- It closes each end of a cross tube and carries one tilt joint of a music stand's desk.
- Datum: the tube's end face. The tube is steel, 25 mm outside and 22 mm inside.
- Outward from the plug follow a rubber friction washer (30 mm outside, 11.6 mm bore, 2 mm thick), the desk's steel ear and the knob's washer (16 mm outside).
- The ear is 1.5 mm thick with a 12.3 mm bore. Its inner face is 4.7 mm from the datum.
- The knob has an M8 stud that reaches 20 mm inside the datum.
- The ear turns on this part, and must stay on it with the knob out.
- Load per joint: 70 N across the axis, 1.45 N m of friction.
- 100,000 a year, two per stand.

The ear must not turn on the stud's thread, so the plug gets a plain 12 mm pilot. It carries the ear even with the knob out: 70 N on the 0.8 mm of ear that bears on it is about 7 MPa.

The pilot is 2.7 mm long and ends 0.5 mm short of the knob's washer. The knob can therefore squeeze the rubber, but only by another 0.5 mm before the washer meets the pilot.

A flange 30 mm across and 3 mm thick backs the whole rubber washer and rests on the tube's end, where it is welded. A 21.6 mm shank, 10 mm long, centres it in the bore.

All of these are round steps without undercuts, so the plug is cold headed from C10C, a low-carbon steel that welds well. It is pierced and tapped M8 right through, which gives 15.7 mm of thread. The thread is masked when the welded tube is coated.

CAD program (FreeCAD, mm):

```python
"""End plug. z = 0 on the flange's outer face, 3 mm outside the tube's end face; +z points outward."""

import FreeCAD as App
import Part
from FreeCAD import Vector

BORE_PLAY = 0.4  # of whatever slips into a tube; these have a scarfed seam and a bore within 0.2
CROSS_D, CROSS_WALL = 25, 1.5
PLUG_FLANGE, PLUG_FLANGE_T, PLUG_SHANK = 30, 3, 10
PILOT_D = 12
PILOT_L = 2.7
LARGE_KNOB = dict(thread=8)

shank = (CROSS_D - 2 * CROSS_WALL - BORE_PLAY) / 2
tip = -PLUG_FLANGE_T - PLUG_SHANK


def circles(shape):
    return [e for e in shape.Edges if isinstance(e.Curve, Part.Circle)]


# flange, pilot and shank
plug = Part.makeCylinder(PLUG_FLANGE / 2, PLUG_FLANGE_T, Vector(0, 0, -PLUG_FLANGE_T)).multiFuse([
    Part.makeCylinder(PILOT_D / 2, PILOT_L),
    Part.makeCylinder(shank, PLUG_SHANK, Vector(0, 0, tip)),
])

# both ends of the pilot and the root of the shank, rims of the flange, tip of the shank
plug = plug.makeFillet(0.2, [
    e for e in circles(plug)
    if e.Curve.Radius < shank + 1 and e.Curve.Center.z > -PLUG_FLANGE_T - 1
])
plug = plug.makeFillet(0.5, [e for e in circles(plug) if e.Curve.Radius > shank + 1])
plug = plug.makeFillet(1, min(plug.Faces, key=lambda f: f.CenterOfMass.z).Edges)

result = plug.cut(
    Part.makeCylinder(LARGE_KNOB["thread"] / 2, PILOT_L - tip + 2, Vector(0, 0, tip - 1))
)
Part.show(result)
```
